- Belly and stern of a palm-sized cat toy car. It carries the works, and a 4 kg cat may step on it. 200,000 a year.
- Datum: floor under the axle; x across, y rearward, z up, mm.
- Upper shell: capsule outline 47.2 × 70.8, centred y −16.8, with a 2.5 thick chin. Joint: z 22 astern, with a lip 1.1 deep, 1.35 inside the outline; under the belly y −34, stepping to −37.3 within x ±12.
- Four 1.7 screws from below: (13.7, −18.5) and (−13.7, −23.5), joint z 30; (±5.8, 12), joint z 22.5.
- Side panels: round-ended, 49.4 × 24.2, centred y −16.8, z 22, x ±17.8 to ±19.9; lower tongue 12.6 long at y −19.6, x ±16.9 to ±17.8, reaching z 9.
- Gearbox: 6.2 axle bosses at z 17.5; 3.8 crossbar at y −6.6, z 9.2.
- Cell 20 × 22 × 8, centred y −23.5, foam 0.8. Its two 0.8 leads run toward −x, side by side at y −35.6, z 14.7, and rise at x −16.5 through a notch in the board's edge.
- Board underside z 19.4; screws (±12, −40.1).
- Nose-wheel block: 9.3 wide, arched to z 13.4, back y −36.3.

Nearly everything here is a seat for something else, so I make it one ABS moulding that draws straight up and down, with ribs and posts drafted 0.7°.

- The skin is 2.5 mm, but only 1.6 mm or less under the cell, and the belly clears the floor by 3 mm. At the stern a rebate takes the upper shell's lip and leaves 1.15 mm outside it.
- Ahead of the belly seam a tub, 1.6 mm thick, runs 0.2 mm inside the chin. It backs the chin and carries the nose well and the board's front posts.
- Screws pass up 5.6 mm tubes, with wells that sink their heads.
- Two 1.5 mm saddle ribs at x ±6.5 cradle the axle bosses and the crossbar, so the gearbox drops in from above.
- The cell lies in a smooth trough with 0.5 mm free at each side and rounded lower corners, so no rib edge presses on the pouch.

The model, in build123d:

```python
"""Lower shell."""

import math
from functools import cache
from build123d import *

DRAFT = 0.7
FAR = 60  # length of a cut through everything
PILOT_D = 1.35
CLEAR_D = 1.9
HEAD_ROOM_D = 3.7
BOSS_D = 3.8
TUBE_D = 5.6
SEAM_Z = 22  # the widest line; the shells meet on it behind the wheels
BODY_R, NOSE_Y, BACK_Y = 23.6, -28.6, -5
ROOF_H, BELLY_H, BELLY_FLAT = 21.9, 19, 5
ROOF_FULL, BELLY_FULL = 0.78, 0.88
CHIN_Y = -34  # the shells meet under the belly here
CHIN_EDGE, CHIN_PLAY = [(FAR, CHIN_Y), (14.5, CHIN_Y), (12, -37.3)], 0.05  # half of that seam, which steps round the cell
WALL = 2.5
LIP_H = 1.1
LIP_PLAY = 0.2
TUB_GAP, TUB_WALL, TUB_TOP, TUB_LAP = 0.2, 1.6, 15, 1.5  # the lower shell's prow, inside the chin
BODY_SCREWS = [(13.7, -18.5), (-13.7, -23.5), (5.8, 12), (-5.8, 12)]  # clear of the staggered motors
BODY_JOINTS = [30, 30, 22.5, 22.5]
SCREW_SEAT = 1.6
WEB_T = 1.5
PANEL_Y, PANEL_L, PANEL_H, PANEL_X = -16.8, 49.6, 24.4, 19.9
PANEL_T, PANEL_PLAY = 2.1, 0.1
PANEL_IN = PANEL_X - PANEL_T
RAIL_Y, RAIL_L, RAIL_RUN, RAIL_X, TONGUE_T, TONGUE_H = -19.6, 13, 1.6, 15.7, 0.9, 0.8
STOP_Y, STOP_W, STOP_H = -31.9, 2.4, 2.7
WHEEL_R = 17.5
AXLE_Z = WHEEL_R
ROLLER_R = 6
WELL_W, WELL_Z, WELL_R = 9.3, 13.4, 4
WELL_BACK = -36.3
WELL_WALL = 1.3
HOLDER_GATE_Y, GATE_POCKET = -40.1, (1.5, 0.5)  # the well's roof has room for the vestige of the holder's gate
GEARBOX_TILT = 37
PLATE_OUT = 9
AXLE_BOSS_D = 6.2
CASE_SCREWS = [(0.3, -10.6), (6.6, 8.3)]
CRADLE_X, RIB_T = 6.5, 1.5
BOARD_Z = 19.4
BOARD_SCREWS = [(12, -40.1), (-12, -40.1)]
BOARD_RESTS, POST_FOOT_Z = [(14.6, -32.7), (-14.6, -29)], 12.6
LEAD_Y = -35.6
LEAD_Z = 14.7
LEAD_D = 0.8
NOTCH_W = 4.4
CLIP_X = -13.2
CELL, CELL_Y, CELL_R = (20, 22, 8), -23.5, 1.6  # 802020 pouch over its protection board, with 0.7 above it to swell
BAY_Z = 4.6
BAY_TOP = 10.8
BAY_WALL = 1.2
BAY_PLAY = 0.5
TAPE_T = 0.8


def polar(r, degrees):
    return r * math.cos(math.radians(degrees)), r * math.sin(math.radians(degrees))


CASE_BOSSES = [(x, -y) for x, y in CASE_SCREWS]
LEFT, RIGHT = (Plane((0, 0, AXLE_Z), (0, *polar(1, 180 - GEARBOX_TILT)), (s, 0, 0)).location for s in (1, -1))


def post(at, d, z0, z1, draft=DRAFT):
    """A round boss or hole, d across at z0, that widens toward z1."""
    tip = Plane((*at, z0), z_dir=(0, 0, z1 - z0))
    if not draft:
        return Solid.make_cylinder(d / 2, abs(z1 - z0), tip)
    return Solid.make_cone(d / 2, d / 2 + abs(z1 - z0) * math.tan(math.radians(draft)), abs(z1 - z0), tip)


def pilot(at, mouth, floor):
    """The drafted hole in which a screw forms its thread."""
    return post(at, PILOT_D - 0.08, floor, mouth, 0.55)


def rib(at, size, z0, z1):
    """A rib of that size at z0, that thickens toward z1."""
    with BuildPart() as p:
        with BuildSketch(Plane((*at, z0), (1, 0, 0), (0, 0, z1 - z0))):
            Rectangle(*size)
        extrude(amount=abs(z1 - z0), taper=-DRAFT)
    return p.part


def slab(x, y, z):
    return Solid.make_box(x[1] - x[0], y[1] - y[0], z[1] - z[0], Plane((x[0], y[0], z[0])))


def capsule(section, length, place):
    """A half section in the XZ plane, run round both ends of a straight length along Y."""
    with BuildPart() as p:
        end = section.moved(Pos(0, length / 2))
        revolve(end, Axis((0, length / 2, 0), (0, 0, 1)), 180)
        extrude(end, length, dir=(0, -1, 0))
        add(p.part.rotate(Axis.Z, 180))
    return p.part.moved(place)


@cache
def hull(side, inset=0):
    """The body above (1) or below (-1) its widest line, inset from the skin."""
    r = BODY_R - inset
    h, flat, full = (ROOF_H - inset, 0, ROOF_FULL) if side > 0 else (inset - BELLY_H, BELLY_FLAT, BELLY_FULL)
    with BuildSketch(Plane.XZ) as section:
        with BuildLine():
            Bezier((r, 0), (r, h), (flat, h), weights=[1, full, 1])
            Polyline(*[(flat, h)] * (flat > 0), (0, h), (0, 0), (r, 0))
        make_face()
    return capsule(section.sketch.face(), BACK_Y - NOSE_Y, Pos(0, (NOSE_Y + BACK_Y) / 2, SEAM_Z))


def seam_band(outer, inner, deep):
    """A band below the seam between two insets: the lip, or its rebate."""
    with BuildPart() as p:
        with BuildSketch(Plane.XY.offset(SEAM_Z)):
            with Locations((0, (NOSE_Y + BACK_Y) / 2)):
                SlotCenterToCenter(BACK_Y - NOSE_Y, 2 * (BODY_R - outer), rotation=90)
                SlotCenterToCenter(BACK_Y - NOSE_Y, 2 * (BODY_R - inner), rotation=90, mode=Mode.SUBTRACT)
        extrude(amount=-deep)
    return p.part


def seam_rebate():
    return seam_band(WALL / 2 - LIP_PLAY / 2, WALL + 0.5, LIP_H + LIP_PLAY)


def chin_zone(grow=0):
    """All that lies ahead of the seam under the belly."""
    edge = [(x, y + grow) for x, y in CHIN_EDGE]
    with BuildPart() as p:
        with BuildSketch() as plan:
            Polygon((FAR, -FAR), *edge, *[(-x, y) for x, y in edge[::-1]], (-FAR, -FAR), align=None)
            fillet(plan.vertices().filter_by_position(Axis.X, -BODY_R, BODY_R), 3)
        extrude(amount=SEAM_Z)
    return p.part


@cache
def panel_opening():
    with BuildPart() as p:
        with BuildSketch(Plane.YZ):
            with Locations((PANEL_Y, SEAM_Z)):
                draft = 2 * PANEL_X * math.tan(math.radians(DRAFT))
                SlotOverall(PANEL_L - draft, PANEL_H - draft)
        extrude(amount=FAR, both=True, taper=-DRAFT)
    return p.part


def panel_rails(side):
    """The two rails of a shell, and their grooves for the panels' tongues; the upper grooves run on past their rails, since that shell comes from ahead."""
    edge = SEAM_Z + side * PANEL_H / 2
    along = (RAIL_Y - RAIL_L / 2, RAIL_Y + RAIL_L / 2 + RAIL_RUN * (side > 0))
    rails = [slab(sorted((s * RAIL_X, s * PANEL_X)), (along[0] - 1, RAIL_Y + RAIL_L / 2 + 1), sorted((edge - side, edge + side * 4))) & hull(side, WALL / 2) for s in (1, -1)]
    grooves = [slab(sorted((s * (PANEL_IN - TONGUE_T - PANEL_PLAY), s * (PANEL_IN + PANEL_PLAY))), along, sorted((edge - side, edge + side * (TONGUE_H + PANEL_PLAY)))) for s in (1, -1)]
    return rails, grooves


def panel_stops(side):
    """Two ribs of a shell that back the panels' front ends against a finger or the charging plug."""
    tip = SEAM_Z + side * (PANEL_H / 2 - STOP_H)
    return [rib((s * (PANEL_IN - PANEL_PLAY - STOP_W / 2), STOP_Y), (STOP_W, WEB_T), tip, tip + side * 8) for s in (1, -1)]


def nose_well(grow, back):
    """The arched recess under the nose; its sides lean out downward."""
    with BuildPart() as p:
        with BuildSketch(Plane.XZ.offset(-back)) as arch:
            with Locations((0, WELL_Z + grow)):
                Trapezoid(WELL_W + 2 * grow + 0.5, 20, 89, align=(Align.CENTER, Align.MAX))
            fillet(arch.vertices().group_by(Axis.Y)[-1], WELL_R + grow)
        extrude(amount=20)
        add(Solid.make_box(FAR, FAR, FAR, Plane((-FAR / 2, back, -7)).rotated((1, 0, 0))), mode=Mode.SUBTRACT)
    return p.part


def gearbox_rod(at, d):
    """A rod across the car through a point of the gearbox's left side."""
    return post(at, d, -PLATE_OUT, PLATE_OUT, 0).moved(LEFT)


LOW_BOSS = (LEFT * Pos(CASE_BOSSES[0])).position


def cell_bay():
    """A smooth trough with room for the cell and its foam."""
    with BuildPart() as p:
        add(rib((0, CELL_Y), (CELL[0] + 2 * BAY_PLAY, CELL[1] + 2 * TAPE_T), BAY_Z, BOARD_Z))
        fillet(p.faces().sort_by(Axis.Z)[0].edges().filter_by(Axis.Y), CELL_R + BAY_PLAY)
    return p.part


def lead_clip():
    """A fork that holds the cell's two leads under the board's notch."""
    top = BOARD_Z - 2.6
    return rib((CLIP_X, LEAD_Y), (BAY_WALL, NOTCH_W), top, 0) - rib((CLIP_X, LEAD_Y), (2 * BAY_WALL, 2 * LEAD_D), LEAD_Z - LEAD_D / 2, top)


def lower_inside():
    """Screw tubes, the board's posts, the gearbox's cradle, the wall round the cell, the leads' clip, the panels' stops, the webs at nose, axle and stern, and the nose well."""
    tubes = [post(at, TUBE_D, z, 0) for at, z in zip(BODY_SCREWS, BODY_JOINTS)]
    posts = [post(at, BOSS_D, BOARD_Z, 0) for at in BOARD_SCREWS] + [post(at, 2.2, BOARD_Z, 0) for at in BOARD_RESTS]
    saddles = [rib((s * CRADLE_X, 0), (RIB_T, 7.6), AXLE_Z - 1.6, 0) + rib((s * CRADLE_X, LOW_BOSS.Y - 0.1), (RIB_T, 8.4), LOW_BOSS.Z - 0.7, 0) for s in (1, -1)]
    saddles = [s - gearbox_rod((0, 0), AXLE_BOSS_D + 0.4) - gearbox_rod(CASE_BOSSES[0], BOSS_D + 0.6) for s in saddles]
    bay = rib((0, CELL_Y), (CELL[0] + 2 * (BAY_PLAY + BAY_WALL), CELL[1] + 2 * (TAPE_T + BAY_WALL)), BAY_TOP, 0)
    webs = [rib((0, BOARD_SCREWS[0][1]), (2 * BOARD_SCREWS[0][0], WEB_T), BOARD_Z - 2.6, 0), rib((0, BODY_SCREWS[2][1]), (2 * BODY_SCREWS[2][0], WEB_T), AXLE_Z, 0),
            rib((0, 0), (2 * CRADLE_X, WEB_T), AXLE_Z - AXLE_BOSS_D / 2 - 1, 0)]
    room = hull(-1, WALL / 2) + slab((-FAR, FAR), (-FAR, FAR), (SEAM_Z, FAR))
    return [part & room for part in (*tubes, *posts, *saddles, bay, lead_clip(), *webs, *panel_stops(-1), nose_well(WELL_WALL, WELL_BACK + WELL_WALL))]


def lower_hollows():
    """What is open from below: the nose well and the screws' wells."""
    pocket = post((0, HOLDER_GATE_Y), GATE_POCKET[0], WELL_Z + GATE_POCKET[1], ROLLER_R)
    return [nose_well(0, WELL_BACK), pocket, *(post(at, HEAD_ROOM_D, z - SCREW_SEAT, -FAR / 4, 0.55) for at, z in zip(BODY_SCREWS, BODY_JOINTS))]


def prow():
    """A tub inside the chin, which backs it and carries the nose well and the board's front posts."""
    return (hull(-1, WALL / 2) & chin_zone(TUB_LAP) & slab((-FAR, FAR), (-FAR, FAR), (0, TUB_TOP))) - hull(-1, WALL + TUB_GAP + TUB_WALL)


rails, grooves = panel_rails(-1)
with BuildPart() as p:
    add(hull(-1))
    add(hull(-1, WALL), mode=Mode.SUBTRACT)
    add(seam_rebate(), mode=Mode.SUBTRACT)
    add([*rails, prow()])
    add([panel_opening(), *grooves], mode=Mode.SUBTRACT)
    add(lower_inside())
    add(chin_zone(CHIN_PLAY) - hull(-1, WALL + TUB_GAP), mode=Mode.SUBTRACT)
    add([cell_bay(), *lower_hollows()], mode=Mode.SUBTRACT)
    add([post(at, CLEAR_D, 0, z, 0) for at, z in zip(BODY_SCREWS, BODY_JOINTS)], mode=Mode.SUBTRACT)
    add([pilot(at, BOARD_Z, POST_FOOT_Z) for at in BOARD_SCREWS], mode=Mode.SUBTRACT)

result = p.part
```
